Four of these hold a car's brake booster to the firewall.

1. Each is fixed in a steel plate 3.42 mm thick, in a plain 8.1 mm hole, before the unit reaches the car plant.
2. From the plate's front face it passes through a 30 mm stack of firewall and pedal bracket and takes an M8 x 1.25 nut in the cabin.
3. The nut is driven by a power tool, and nobody can reach behind the plate to hold anything.
4. The fitter lifts the unit into place blind, so nuts must start easily.
5. Behind the plate there are 23 mm to the next part.
6. Full pedal effort pulls the unit off the firewall with 2,000 N, shared by the four.
7. Salt splash reaches the plate.

Quantity: 1,200,000 a year.

With 1.2 million a year and a simple round shape, this is a cold-headed part with a rolled thread. I use 23MnB4, hardened and tempered to class 8.8 after forming, then plated with about 8 µm of zinc-nickel, because blackened steel soon rusts under salt splash. How that coat stands salt is to be tested. At no more than 320 HV, the steel is soft enough not to turn brittle from the plating's hydrogen.

The coat adds four times its thickness, 32 µm, to the thread's pitch diameter. The usual 6g thread leaves only 28 µm for it, and a nut could bind. So the thread is rolled to 6e, which leaves 63 µm, and nuts still start easily.

The pedal's pull is small: 500 N on the M8 stress area of about 37 mm² is 14 MPa. Tightening the nut loads the stud far more, and it also tries to turn it. So a knurled seat of 8.2 mm is pressed into the 8.1 mm hole and cuts into the plate. A 14 mm head, 3 mm thick, bears on the plate's back and takes the pull, so the press fit only has to stop rotation and keep the stud from being pushed out backwards, in transport and when the nut is started.

From under its head the stud is 54 mm long and stands 50.6 mm out of the plate. That covers the 30 mm stack and the nut with thread to spare. The last 4 mm are a plain 6 mm pilot, which finds the nut and lines it up before the thread begins.

The part in CadQuery (millimetres):

```python
"""Stud. Its seat is knurled, and cuts into the plate.

z = 0 lies under the head, on the plate's back face, and z runs toward the cabin.
Sizes are over the zinc-nickel coat. The thread, M8 x 1.25 rolled to 6e before coating, is drawn plain.
"""

import cadquery as cq

STUD_D = 8
STUD_L = 54
STUD_NECK = 4.5
STUD_SEAT = 8.2

# A half section through (radius, z)
stud = (
    cq.Workplane("XZ")
    .moveTo(0, -3)
    .lineTo(7 - 1, -3)
    .tangentArcPoint((7, -3 + 1), relative=False)
    .lineTo(7, 0)
    .lineTo(STUD_SEAT / 2, 0)
    .lineTo(STUD_SEAT / 2, STUD_NECK)
    .lineTo(STUD_D / 2, STUD_NECK)
    .lineTo(STUD_D / 2, STUD_L - 5)
    .lineTo(3, STUD_L - 4)
    .lineTo(3, STUD_L - 1)
    .tangentArcPoint((3 - 1, STUD_L), relative=False)
    .lineTo(0, STUD_L)
    .close()
    .revolve(360, (0, 0, 0), (0, 1, 0))
)

result = stud
```
